Each of a fraction collector's two slides finds its home position when a small vane on it enters a slotted optical switch. The switch's slot is 2.6 mm wide; measured from the switch's mounting face, the slot runs from 4 to 9 mm. The slide's own mounting face is parallel to it, 13 mm away, with two M2 threads 4.2 mm apart, on a line 5.1 mm to one side of the slot's middle plane. The light must stay blocked from first contact to the end stop, 6.5 mm of travel on the long axis and 2 mm on the short one. One part should serve both axes, 1600 a year, in damp cold rooms.

The part only has to be opaque, thin and stiff enough to keep its place. An angle of 0.8 mm stainless sheet, laser cut and bent once, does that and needs no coating in the damp.

The upright is 7 mm high. It ends 6 mm from the switch's mounting face, so it reaches 3 mm into the slot and stays 2 mm off its floor. In the 2.6 mm slot it has 0.9 mm on each side.

It is 8 mm long. On the long axis the light must stay blocked for 6.5 mm, which leaves 1.5 mm for the rubber of the stop to give.

The foot is 8.5 mm deep, with two 2.2 mm holes 5.5 mm from the upright's outer face. That puts the middle of the sheet in the middle of the slot. The two screws stop it from turning.

The part in CadQuery (millimetres):

```python
"""Home flag."""

import cadquery as cq

FLAG_T, FLAG_L, FLAG_H, FLAG_FOOT, FLAG_HOLE, FLAG_PITCH = 0.8, 8, 7, 8.5, 5.5, 4.2


def bent_angle(a, b, t, r, length):
    """A bent sheet: legs a along x and b along z, the outer corner at the origin."""
    return (
        cq.Workplane("XZ")
        .polyline([(0, 0), (a, 0), (a, t), (t, t), (t, b), (0, b)])
        .close()
        .extrude(length / 2, both=True)
        .edges("|Y")
        .edges(cq.selectors.NearestToPointSelector((t, 0, t)))
        .fillet(r)
        .edges("|Y")
        .edges(cq.selectors.NearestToPointSelector((0, 0, 0)))
        .fillet(r + t)
    )


flag = (
    bent_angle(FLAG_FOOT, FLAG_H, FLAG_T, FLAG_T, FLAG_L)
    .faces("<Z")
    .workplane(origin=(FLAG_HOLE, 0, 0))
    .rarray(1, FLAG_PITCH, 1, 2)
    .hole(2.2, FLAG_T)
)

result = flag
```
